Two of these clamp a bracket plate between them and so set the height of a vacuum pad.

- Stud: M5 × 0.8. Measured from the pad's shoulder, full thread runs from 2.1 to 20.5 mm.
- Plate: 3 mm thick, with a 5.5 mm hole. The pair must leave at least 6 mm of height adjustment with full thread in both.
- Spanner: 7 mm, used by hand to about 1.5 N m.
- Either face may meet the plate.
- The pad pulls with 5 N in use, and with 40 N if its tube snags.
- Dry indoor use; units are reset for every hirer.
- Number needed: 10,000 a year.

Thickness comes from the stud. Of its 18.4 mm of full thread, the plate takes 3 and the adjustment 6, which leaves 4.7 mm for each nut. At 4 mm the nut is five pitches thick, and the pair adjusts by 7.4 mm.

The spanner fixes the flats at 7 mm, so 1 mm of metal remains outside the thread. It is turned from 7 mm hexagon brass, tapped through and nickel plated.

Both ends are chamfered alike, outside and at the thread, so it can go on either way up.

The small hexagon costs bearing area. Its face is 6.8 mm across round a 5.5 mm hole, or 12.6 mm². At 1.5 N m the clamp force is about 1,500 N and the pressure 119 MPa, which may mark soft aluminium plate.

The model, in build123d:

```python
"""M5 nut."""

import math
from typing import NamedTuple
from build123d import *

class Thread(NamedTuple):
    d: float
    pitch: float
    neck: float  # relief at the root of a male thread


class Nut(NamedTuple):
    thread: Thread
    flats: float
    height: float


M5 = Thread(5, 0.8, 4)  # ISO metric coarse
EDGE = 0.2
HEX_CHAMFER = 30
NUT_M5 = Nut(M5, 7, 4)


def tan(degrees):
    return math.tan(math.radians(degrees))


def corner_radius(flats):
    return flats / math.sqrt(3)


def half_section(points, plane=Plane.XZ):
    """A closed outline of (radius, height) points, to be revolved."""
    with BuildSketch(plane) as section:
        with BuildLine():
            Polyline(*points, close=True)
        make_face()
    return section.sketch


def hex_chamfer_h(flats, face_d):
    """Height of the cone that runs from a face's circle out to the hexagon's corners."""
    return (corner_radius(flats) - face_d / 2) * tan(HEX_CHAMFER)


size = NUT_M5

face, bore, corner = size.flats / 2 - EDGE / 2, size.thread.d / 2, corner_radius(size.flats)
cone = hex_chamfer_h(size.flats, 2 * face)
with BuildPart() as part:
    with BuildSketch():
        RegularPolygon(corner, 6)
    extrude(amount=size.height)
    revolve(half_section([(bore, EDGE), (bore + EDGE, 0), (face, 0), (corner, cone), (corner, size.height - cone), (face, size.height),
                          (bore + EDGE, size.height), (bore, size.height - EDGE)]), mode=Mode.INTERSECT)

result = part.part
```
